Guard for the front of a roller box on a welding manipulator. It keeps hands and flux away from the rollers and comes off for adjusting them.

- The box front is 1,010 mm wide and 195 mm high. Along one long edge the cover rests on a 15 mm shelf; the other long edge is free.
- At each end is a 15 mm wide post. From the middle of the box's width, the M6 threads are at ±497.5 mm. From the shelf's outer face they are at 60 and 160 mm.
- In one of the boxes a switch cable lies 7 mm behind the cover at mid-width. A 200 N push there must not press the cover onto it.
- Nothing may stand out at the front where sleeves could catch.
- 80 a year.

With screws only at the ends, the cover spans 995 mm, and the push at the middle decides its thickness. Taken as a free strip 195 mm wide, 6 mm of steel gives 200 × 995³ / (48 × 210,000 × 3,510) = 5.6 mm. The shelf reduces this further. At 5 mm thickness the same strip would move 9.6 mm and could reach the cable.

Six millimetres also suits countersunk M6 screws: the head sinks flush and leaves about 2.6 mm of straight hole below it.

The cover is 1,020 x 195 mm, so it stands 5 mm past the box at each end and hides the joint. It stays a flat plate without folds: cut from S235, countersunk at four places and painted separately from the saddle.

The part in CadQuery (millimetres):

```python
"""Saddle cover. Its middle is on x = y = 0 and its back on z = 0; the shelf's outer face is at y = +97.5.

SADDLE_HALF_H, BOX_IN and COVER_SCREWS_Z are heights from the middle of the saddle that carries the box.
"""

import cadquery as cq

CLEAR = {3: 3.4, 4: 4.5, 5: 5.5, 6: 6.6, 8: 9, 10: 11, 12: 13.5, 16: 17.5, 20: 22}
SINK = 2.24  # head of an ISO 10642 screw, in diameters
SADDLE_HALF_W = 505
SADDLE_HALF_H = 375
BOX_IN = 180
COVER_T = 6
FRAME_T = 15
COVER_SCREWS_Z = (215, 315)

COVER_HOLES = [(s * (SADDLE_HALF_W - FRAME_T / 2), z - (SADDLE_HALF_H + BOX_IN) / 2) for s in (-1, 1) for z in COVER_SCREWS_Z]

cover = (
    cq.Workplane("XY")
    .box(2 * SADDLE_HALF_W + 10, SADDLE_HALF_H - BOX_IN, COVER_T, centered=(True, True, False))
    .faces(">Z")
    .workplane(origin=(0, 0, COVER_T))
    .pushPoints(COVER_HOLES)
    .cskHole(CLEAR[6], SINK * 6, 90)
)

result = cover
```
